Between a ring gear and the hub of a robot's bending joint, a spacer sets the gear's height for tooth contact: nominally 0.5 mm, adjustable from 0.3 to 0.7 in steps of 0.02. All about one axis, it must bear on the inner ring of a crossed-roller bearing, whose face runs from 70 to 80 mm in diameter with the outer ring starting just beyond; a 40 mm bearing passes through its middle, and fourteen M4 screws and two 5 mm dowels, evenly spaced on a 58 mm circle with the dowels opposite each other, pass through it too. The joint peaks at 82 N m in oil, and 2,000 are needed a year.

The screws draw the gear down through this piece, so it must be flat and of known thickness. Rolled stainless shim stock gives both, and the outline is laser cut. The cut leaves a burr that can stand higher than one 0.02 mm step, and the outer rim is clamped, so both faces are deburred flat before the thickness is measured.

The outside is 78 mm. This covers 4 mm of the inner ring's face all round and stays 1 mm inside its edge, so the shim can't drag on the outer ring. The 40.3 mm hole clears the bearing in the middle.

All sixteen holes on the 58 mm circle are 5.3 mm. That clears the dowels by 0.3 mm and the M4 screws generously. With one size at equal spacing, the shim fits in any of sixteen positions and either way up, which helps when it is changed several times during setting.

CAD program (FreeCAD, mm):

```python
"""J5 shim."""

import math
import FreeCAD as App
import Part
from FreeCAD import Vector

SHIM_T = 0.5  # shims come from 0.3 to 0.7 in steps of 0.02, and are chosen for the tooth contact and backlash of each gear pair


def polar(r, angle):
    return r * math.cos(math.radians(angle)), r * math.sin(math.radians(angle))


B7203 = (17, 40, 12)
DOWEL_D = 5
RING_HOLES = [polar(29, 22.5 * k) for k in range(16)]

blank = Part.makeCylinder(78 / 2, SHIM_T)
holes = [(0, 0, B7203[1] + 0.3), *((*p, DOWEL_D + 0.3) for p in RING_HOLES)]
result = blank.cut([Part.makeCylinder(d / 2, SHIM_T + 2, Vector(x, y, -1)) for x, y, d in holes])
Part.show(result)
```
